A small knob sets the speed of a scroll saw by turning a potentiometer through 270 degrees. The potentiometer's 6 mm shaft has a flat 1.5 mm from its axis, along its last 10 mm. The threaded bush round the shaft ends 10 mm below the shaft's tip, and the knob must not rub on it. The knob holds on by a bought spring clip, a slit D-shaped sleeve 9 mm long, 6.7 mm across outside with its flat 1.85 mm from the axis. Neighbouring controls begin about 10.3 mm from the shaft's axis, and fingers need some room between them. The user must see the setting at a glance. Torque is only a fingertip's. Yearly need: 20,000.

With neighbours 10.3 mm from the axis, the knob is 13.6 mm across and leaves about 3.5 mm for fingertips. Twelve shallow flutes give grip at that size.

The bore takes the clip, not the shaft: a D of 6.7 mm with its flat at 1.85 mm. The clip springs on the shaft's flat, so the moulding needs no tight fit and does not loosen as the plastic creeps. The bore is 9.8 mm deep. The shaft's tip meets its floor and stops the knob 0.2 mm clear of the bush.

It is moulded in ABS, which is ample for fingertip torque, 13 mm high with 1° of draft outside and 0.55° in the bore. That leaves 3.2 mm over the shaft, enough for an index line 0.4 mm deep in the top. Knob and bore draw along one axis, so the mould has no slides.

The model, in CadQuery:

```python
"""Speed knob."""

import math
import cadquery as cq

KNOB_BORE = 6.7
KNOB_FLAT = 1.85
KNOB_SEAT = 9.8

d, count, flute, depth = 13.6, 12, 2, 0.4
height = 13

# The grip narrows towards the top, so its flutes widen.
draft = height * math.tan(math.radians(1))
flutes = (
    cq.Workplane("XY")
    .polarArray((d + flute) / 2 - depth, 0, 360, count)
    .eachpoint(cq.Solid.makeCone(flute / 2, flute / 2 + draft, height))
)
knob = cq.Workplane(obj=cq.Solid.makeCone(d / 2, d / 2 - draft, height)).cut(flutes)

# index line
knob = knob.cut(cq.Workplane("XY", origin=(1, -0.4, 12.6)).box(6, 0.8, 0.4, centered=False))

# D-shaped bore, narrowing towards its seat
bore_draft = KNOB_SEAT * math.tan(math.radians(0.55))
bore = cq.Workplane(
    obj=cq.Solid.makeCone(KNOB_BORE / 2, KNOB_BORE / 2 - bore_draft, KNOB_SEAT)
).intersect(
    cq.Workplane("XZ")
    .polyline(
        [
            (-KNOB_BORE, 0),
            (KNOB_FLAT, 0),
            (KNOB_FLAT - bore_draft, KNOB_SEAT),
            (-KNOB_BORE, KNOB_SEAT),
        ]
    )
    .close()
    .extrude(KNOB_BORE, both=True)
)

result = knob.cut(bore)
```
